The upper shell closes a round floor robot, 300 mm across. Datum: robot's centre on the floor; x right, y forward, z up, in mm.

- Chassis: seam at z 20. Bosses end at z 48 at (±71, 17.5), (±141, −8.5), (127.5, −60.5), (−121.5, −68.5), screwed from below; at z 31 at (±24, 122), screwed from above.
- Top plate: 272 across, 2 thick, on z 66.
- Bumper: wraps the front half, slides back 3.5 on tongues 12 wide at x ±45.
- Tyres: radius 31.5, 18 wide, centred at (±93, −3, 31.5).
- Wheel arms: stopped at (±107.5, −3, 53.3), 6 N each; when dropped, at y 41.8 above z 49.5, x ±111.
- Dust box: top at z 57.7, roof beside the lid at z 55; slides out aft. Its latch's tooth, 16 wide, rises to z 60.7 and bears aft at y −145.6.
- Key: oval, 18 x 36, at y 98.
- Key board: top at z 58.5, screwed from below at (−16, 89) and (20, 108). Light pipe: 3 across, at (30, 98).
- Bumper switches: on two pegs 6.5 apart about (±76, 107.5), top at z 61.5.
- Drop switches: at (±102.5, 35.75), top at z 54.3, kept down by the shell.
- Sensors that need openings in the front wall: beacon board at (0, 138, 45) and wall boards at (±128, 68, 45), which move with the bumper; cliff boards at (0, 134) and (±132, 34), top at z 25.1, with leads rising from them.
- Props under the deck: battery bay's top at z 51.4, wheel wells' at z 47.
- Power switch bezel: right flank, up to z 47.
- Fan air leaves at the left, y −39, z 39.
- Flame rating V-0; 100,000 a year.

One piece has to cover the robot and also hold stops, guides and keys in place, so I mould it in PC-ABS V0. The deck is 2.5 mm thick and the side wall about 2.2 mm.

At the rear the rim stands 4 mm above the deck, so the top plate's edge is protected there. The front half steps inward, and the bumper slides over that ledge in two troughs for its tongues.

Every large notch, for box, bumper and bezel, is open below, so the core forms it. Only the 24 air slots in the left wall need a slide.

Posts under the deck reach down to the chassis bosses and to the arms' upper stops. The lower stop is a tooth on a rib, with a 45 degree lead-in that pushes the arm aside as the shell goes on. Over each tyre the deck is hollowed to a radius of 33.2 mm. That leaves 1.7 mm of room round the tread and 1.3 mm of plastic. Ribs 1.5 mm thick stiffen the deck above the box.

CAD program (CadQuery, mm):

```python
"""Upper shell."""

import math
import cadquery as cq

R, HEIGHT = 150, 70
SKIN, WALL, THIN, DRAFT, GAP = 2.5, 2, 1.5, 0.6, 0.2  # floor and deck, walls, ribs
SEAM = 20  # chassis to upper shell
DECK = 66
CEILING = DECK - SKIN
RIM = [(R, SEAM), (R - 0.7, 56, 40), (R - 3.3, HEIGHT, 2.5), (R - 7.3, HEIGHT, 1)]  # outside of shell and bumper
RIM_IN = [(R - 2.2, SEAM), (R - 2.9, 56, 38), (R - 5, HEIGHT - WALL, 0.5), (R - 6.4, HEIGHT - WALL, 0.5)]
RIM_FOOT = R - 9.5
TOWERS = [(71, 17.5), (-71, 17.5), (141, -8.5), (-141, -8.5), (127.5, -60.5), (-121.5, -68.5)]  # the shell's screws
TOWER_D, TOWER_SEAT = 7, 46
NOSE_TOWERS, NOSE_SEAT = [(24, 122), (-24, 122)], 31  # two more, from above, under the top plate
DECK_RIBS = [(-12, 90), (2, 90), (-34, 114), (-58, 190), (-78, 190), (-98, 186), (-118, 140)]  # y, length
PILOT_S = 1.75
PILOT_L = 2.3
CLEAR_L = 3.2
BOSS_S = 4.8
BOSS_L = 6.2
PINION = (0.5, 12, 0.3)
SPUR = (0.5, 48, -0.3)
OUT_PINION = (0.7, 12, 0.3)
OUT_SPUR = (0.7, 42, -0.3)
STAGE = PINION[0] * (PINION[1] + SPUR[1]) / 2
OUT_STAGE = OUT_PINION[0] * (OUT_PINION[1] + OUT_SPUR[1]) / 2
PIN_D = 2
TYRE_R = 31.5
TYRE_W = 18
TRACK = 186
TYRE_GAP = 1.7  # least room round the tread, for grit and hair
PIVOT_Y, PIVOT_Z, ARM_X = 46, 29, 103
ARM = 2 * STAGE + OUT_STAGE
LUG_Y = 19.2
LUG_R = 2.6
HORN_TOP = 25.2
HORN_BACK = 4.2
STOP_X, STOP_T, STOP_RIB, STOP_Z = 112, 2.4, (29, 61), 49.5  # the shell's stop for the horn: outer side, thickness, ends of its rib, lower edge
WELL = [(56.3, 23.3, 7), (80.3, 23.3), (80.3, -36), (105.4, -36), (105.4, -22.5), (123.2, -22.5), (123.2, 58.5), (116, 67.2), (56.3, 67.2, 7)]
WELL_T, WELL_LOW = 3.2, 47
DROP_SWITCH = (102.5, 35.75, WELL_LOW + THIN)
SWITCH_T = 5.8
SWITCH_PITCH = 6.5
LEVER_AT = (-5.4, 5.3)
LONG_LEVER = 22
LEVER_REST = 12.5
PACK_ROOF = 49.8
PACK_WALL = 1.6
CLIFF_TOP = 23
PRONG = [(101.3, -92, 1.5), (106, -92.3, 2.5), (118, -78.5), (132, -100)]
VENT_Y, VENT_Z, VENT, VENT_PITCH, VENT_COUNT = -39, 39, (9, 2.6), (11.5, 4), (3, 8)
BUMP = 3.5
FLANGE_Z = DECK - 2.3
LEDGE_R, LEDGE_Z, SKIRT_Z, STEP_R = 139, FLANGE_Z - GAP, 28, 130.5  # the shell behind it
TONGUE_X, TONGUE_W, TONGUE_END, TONGUE_POST, SPRING_SEAT = 45, 12, 104, 116, 85
BUMP_SPRING = (0.3, 4.2, 9, 24.5)  # the two give 1.5 N at rest and 2.4 N at full travel
BUMP_SWITCH = (76, 107.5, LEDGE_Z - WALL - SWITCH_T)
WALL_EYE = 28
KEY_Y = 98
KEY_L = 36
KEY_W = 18
KEY_BAR = 1.8
LIGHT_X, LIGHT_D = 30, 3
KEY_BOARD = (-22, 36, 83, 116, 1.2)
KEY_BOARD_Z = 57.3
KEY_BOARD_SCREWS = [(-16, 89), (20, 108)]
BOARD = (-84, 84, 31, 80, 1.6)
CLIFF_BOARD = (-13.5, 19.5, -4.1, 4.1, 1)
POWER_TURN = -14.7
BEZEL = (14, 12, 47)
BOX_ROOF = 55
BOX_TOP = 57.7
TOOTH_Y = -145.6


def sin(a):
    return math.sin(math.radians(a))


def tan(a):
    return math.tan(math.radians(a))


def both(half):
    """A symmetric outline from its right half."""
    return [*half, *[(-p[0], *p[1:]) for p in reversed(half)]]


def around(x, y, length, width):
    """The sides x0, x1, y0, y1 of a rectangle about x, y."""
    return x - length / 2, x + length / 2, y - width / 2, y + width / 2


def outline(work, corners):
    """A closed outline through corners (x, y) or (x, y, radius), drawn on a workplane; the first corner is sharp."""
    spots = [cq.Vector(c[0], c[1]) for c in corners]
    work = work.moveTo(spots[0].x, spots[0].y)
    for k in range(1, len(corners)):
        spot = spots[k]
        if len(corners[k]) < 3:
            work = work.lineTo(spot.x, spot.y)
            continue
        r = corners[k][2]
        come, go = (spot - spots[k - 1]).normalized(), (spots[(k + 1) % len(spots)] - spot).normalized()
        half = come.getAngle(go) / 2
        start, end = spot - come * (r * math.tan(half)), spot + go * (r * math.tan(half))
        middle = spot + (go - come).normalized() * (r / math.cos(half) - r)
        work = work.lineTo(start.x, start.y).threePointArc((middle.x, middle.y), (end.x, end.y))
    return work.close()


def prism(x0, x1, y0, y1, z0, z1, taper=DRAFT):
    """A block from z0 up to z1; it narrows by taper on the way, or widens if that is negative."""
    x, y, length, width, h = (x0 + x1) / 2, (y0 + y1) / 2, x1 - x0, y1 - y0, z1 - z0
    if taper >= 0:
        return cq.Workplane("XY", origin=(x, y, z0)).rect(length, width).extrude(h, taper=taper)
    grow = 2 * h * tan(-taper)
    return cq.Workplane("YX", origin=(x, y, z1)).rect(width + grow, length + grow).extrude(h, taper=-taper)


def post(x, y, d, z0, z1, taper=DRAFT):
    """A boss or a core pin, d across at z0."""
    h = z1 - z0
    return cq.Workplane(obj=cq.Solid.makeCone(d / 2, d / 2 - h * tan(taper), h, cq.Vector(x, y, z0)))


def hole(x, y, d, z0, z1):
    return cq.Workplane("XY", origin=(x, y, z0)).circle(d / 2).extrude(z1 - z0)


def turned(profile, x=0, y=0):
    """A profile of (radius, z) corners revolved about an upright axis."""
    return outline(cq.Workplane("XZ", origin=(x, y, 0)), profile).revolve(360, (0, 0, 0), (0, 1, 0))


def forward(profile, y0, y1):
    """A profile of (x, z) corners extruded along y."""
    return outline(cq.Workplane("XZ", origin=(0, y0, 0)), profile).extrude(y0 - y1)


def spun(feature, angle):
    return feature.rotate((0, 0, 0), (0, 0, 1), angle)


def joined(*features):
    whole = features[0]
    for feature in features[1:]:
        whole = whole.union(feature)
    return whole


def paired(*features):
    """Features of the right side, and their mirror images on the left."""
    return joined(*features).mirror("YZ", union=True)


def pilot(x, y, d, z0, z1):
    """A blind pilot hole with its lead-in at z0; a deep one has draft about its mean size."""
    depth = z1 - z0
    lean = depth / 2 * tan(DRAFT) if depth > 7 else 0
    return turned([(0, z0 - 0.1), (d / 2 + lean + 0.4, z0 - 0.1), (d / 2 + lean, z0 + 0.3), (d / 2 - lean, z1), (0, z1)], x, y)


SHELL_REAR = both([(165, -170), (165, -20), (146, -1), (140, 3.4)])


def shell_body(inset):
    """The shell's outside (0), the middle of its wall (0.5) or the room inside it (1)."""
    low, t, deck = SEAM - (1 if inset else 0), inset * WALL, DECK - inset * SKIN
    rim = [tuple(a + (b - a) * inset for a, b in zip(p, q)) for p, q in zip(RIM, RIM_IN)]
    rear = [(0, low), (rim[0][0], low), *rim[1:], (RIM_FOOT + 0.7 * t, deck), (0, deck)]
    front = [(0, low), (LEDGE_R + 0.5 - t, low), (LEDGE_R - t, LEDGE_Z - t), (STEP_R - t, LEDGE_Z - t), (STEP_R - t, deck), (0, deck)]
    bounds = cq.Workplane("XY", origin=(0, 0, low - 1)).polyline(SHELL_REAR).close()
    if inset:
        bounds = bounds.offset2D(-t, "intersection")
    bounds = bounds.extrude(HEIGHT + 2 - low, taper=DRAFT)
    return spun(turned(rear), 90).intersect(bounds).union(spun(turned(front), -90).intersect(prism(-R, R, -5, R, 0, HEIGHT, 0)))


def shell_notches():
    """Cuts that are open below: for the box, the bumper, the bezel, the beacon board, the bumper's switches and the cliff and wall sensors."""
    (x0, y0), (x1, y1) = PRONG[2:]
    below, above, top = BEZEL
    x, y, z = BUMP_SWITCH
    low = SEAM - 2
    box = cq.Workplane("XY", origin=(0, 0, low)).polyline(both([(x1, -175), (x1, y1), (x0, y0)])).close().extrude(BOX_TOP + 0.3 - low, taper=DRAFT)
    return [
        box,
        prism(-170, 170, 9, 175, low, SKIRT_Z),
        spun(forward(both([(below + 0.15, low), (above, top, 2.5)]), R - 8, R + 30), POWER_TURN - 90),
        prism(-24, 24, STEP_R - 1, 175, low, LEDGE_Z + 0.1),
        paired(
            prism(x - LONG_LEVER + 3, x + 9.5, y - 4, 175, low, z + SWITCH_T),
            prism(110, 170, 12, 55, low, CLIFF_TOP + 14),
            # y outward, through the right wall sensor
            spun(prism(CLIFF_BOARD[0] - 6, CLIFF_BOARD[1] + 6, STEP_R, 175, low, LEDGE_Z - WALL - 1), WALL_EYE - 90),
        ),
    ]


def vent_slots():
    return cq.Workplane("YZ", origin=(-R - 2, VENT_Y, VENT_Z)).rarray(*VENT_PITCH, *VENT_COUNT).slot2D(*VENT).extrude(18)


def tongue_trough(z0, z1, grow=0):
    half, narrow, stop = TONGUE_W / 2 + 0.7, BUMP_SPRING[1] / 2 + 0.3, TONGUE_END - BUMP  # room for the bumper to swing about the far post
    spring = prism(TONGUE_X - narrow - grow, TONGUE_X + narrow + grow, SPRING_SEAT - grow, stop + 10, z0, z1, -DRAFT)
    return spring.union(prism(TONGUE_X - half - grow, TONGUE_X + half + grow, stop - grow, 140 + grow, z0, z1, -DRAFT))


def bump_rib():
    """x and y of the face that presses the tip of the right switch's lever."""
    return BUMP_SWITCH[0] - LEVER_AT[0] - LONG_LEVER + 0.7, BUMP_SWITCH[1] + LEVER_AT[1] + LONG_LEVER * sin(LEVER_REST) + 0.3


def switch_hook():
    """Keeps the right bumper switch on its pegs."""
    x, y, z = BUMP_SWITCH
    face, top = x + 6.5, z + SWITCH_T + 0.5
    return forward([(face, top), (face, z - 0.05), (face - 0.6, z - 0.05), (face - 0.6, z - 0.4), (face + 0.1, z - 1.6), (face + 0.9, z - 1.6), (face + 1.1, top)], y - 1, y + 2)


def switch_hook_window():
    x, y, z = BUMP_SWITCH
    return prism(x + 5.3, x + 6.5, y - 1, y + 2, z - 0.05, HEIGHT, 0)


def drop_stop():
    """A tooth on a rib under the deck: the right arm's horn meets it when the wheel is fully out. Its lead-in pushes the horn aside as the shell goes on."""
    face, sides = PIVOT_Y - HORN_BACK, (STOP_X - STOP_T, STOP_X)
    lead_in = cq.Workplane("YZ").polyline([(face - 2, STOP_Z - 1), (face + 1, STOP_Z - 1), (face + 1, STOP_Z + 2)]).close().extrude(R)
    tooth = prism(*sides, STOP_RIB[0], face, STOP_Z, DECK - 1, -DRAFT).cut(lead_in)
    return tooth.union(prism(*sides, *STOP_RIB, PIVOT_Z + HORN_TOP + 1.3, DECK - 1, -DRAFT))


def nose_well(x, y):
    return post(x, y, TOWER_D - 1, NOSE_SEAT + WALL, HEIGHT, -DRAFT)


def make_upper_shell():
    trough = LEDGE_Z - WALL - GAP
    shell = shell_body(0).cut(shell_body(1))
    for notch in shell_notches():
        shell = shell.cut(notch)
    shell = shell.cut(vent_slots())

    # Under the deck
    within_wall = joined(
        *[post(x, y, BOSS_L, TOWER_SEAT + WALL, HEIGHT, -DRAFT) for x, y in TOWERS],
        paired(
            tongue_trough(trough - WALL, DECK - 1, THIN),
            prism(4, 5.5, TOOTH_Y - 1.6, TOOTH_Y - 0.05, BOX_TOP + 0.3, DECK, 0),  # keeper for the box's latch
        ),
    )
    shell = shell.union(within_wall.intersect(shell_body(0.5)))
    shell = shell.union(paired(
        post(ARM_X + 4.5, PIVOT_Y - ARM, 5, TYRE_R + LUG_Y + LUG_R, DECK - 1, -DRAFT), drop_stop(),  # the arms' upper and lower stops
        prism(91.5, 93, -100, -56, BOX_ROOF + 0.3, DECK - 1, -DRAFT), prism(21, 22.5, -128, -31, BOX_TOP + 0.3, DECK - 1, -DRAFT),  # guides over the box
        prism(*around(KEY_W / 2 + 2.4, KEY_Y, 5.6, 6), CEILING - THIN, DECK - 1, 0),
        post(DROP_SWITCH[0] + 4, DROP_SWITCH[1] + 2, 3, DROP_SWITCH[2] + SWITCH_T + 0.1, DECK - 1, -DRAFT),  # keeps the drop switch on its pegs
        switch_hook(),
        *[hole(BUMP_SWITCH[0] + s * SWITCH_PITCH / 2, BUMP_SWITCH[1], PIN_D - 0.06, BUMP_SWITCH[2] + 0.8, LEDGE_Z - 1) for s in (1, -1)],
    ))
    shell = shell.union(joined(
        *[prism(*around(0, y, length, THIN), BOX_TOP + 0.8, DECK - 1, -DRAFT) for y, length in DECK_RIBS],
        paired(prism(56, 57.5, -120, -31, BOX_TOP + 0.8, DECK - 1, -DRAFT)),
    ))
    shell = shell.union(joined(
        *[post(x, y, BOSS_S, KEY_BOARD_Z + KEY_BOARD[4], DECK - 1, -DRAFT) for x, y in KEY_BOARD_SCREWS],
        *[post(x, y, TOWER_D + 2, NOSE_SEAT, DECK - 1, -DRAFT) for x, y in NOSE_TOWERS],
    ))
    shell = shell.union(paired(  # props on the battery's bay and the wheels' wells
        prism(*around(15, BOARD[3] + 1.8, 8, THIN), PACK_ROOF + PACK_WALL + 0.1, DECK - 1, -DRAFT),
        prism(*around(ARM_X + 4.5, WELL[-1][1] + WELL_T / 2, 8, THIN), WELL_LOW + 0.1, DECK - 1, -DRAFT),
    ))

    for x, y in NOSE_TOWERS:
        shell = shell.cut(nose_well(x, y).union(hole(x, y, CLEAR_L, NOSE_SEAT - 1, HEIGHT)))
    room = TYRE_W / 2 + TYRE_GAP
    tyre = cq.Workplane("YZ", origin=(TRACK / 2 - room, PIVOT_Y - ARM, TYRE_R)).circle(TYRE_R + TYRE_GAP).extrude(2 * room)
    shell = shell.cut(paired(tyre))  # room over the tyres
    rib_x, rib_y = bump_rib()
    shell = shell.cut(paired(
        tongue_trough(trough, HEIGHT),
        prism(rib_x - 1.9, rib_x + 1.9, rib_y - BUMP - 1, R, SKIRT_Z, DECK, 0),
        switch_hook_window(),
        prism(0, KEY_W / 2 + 3.7, KEY_Y - KEY_BAR / 2 - 0.05, KEY_Y + KEY_BAR / 2 + 0.05, CEILING, HEIGHT, 0),
    ))
    shell = shell.union(paired(post(TONGUE_X, TONGUE_POST, 4, trough - 1, DECK - 0.3)))

    key = cq.Workplane("XY", origin=(0, KEY_Y, KEY_BOARD_Z)).slot2D(KEY_L + 0.6, KEY_W + 0.6, 90).extrude(HEIGHT - KEY_BOARD_Z)
    return shell.cut(joined(
        key,
        hole(LIGHT_X, KEY_Y, LIGHT_D + GAP, CEILING - 1, HEIGHT),
        hole(LIGHT_X, KEY_Y, LIGHT_D + 1.9, DECK - 1, HEIGHT),
        *[pilot(x, y, PILOT_L, TOWER_SEAT + WALL, CEILING - 1) for x, y in TOWERS],
        *[pilot(x, y, PILOT_S, KEY_BOARD_Z + KEY_BOARD[4], CEILING + 0.5) for x, y in KEY_BOARD_SCREWS],
    ))


result = make_upper_shell()
```
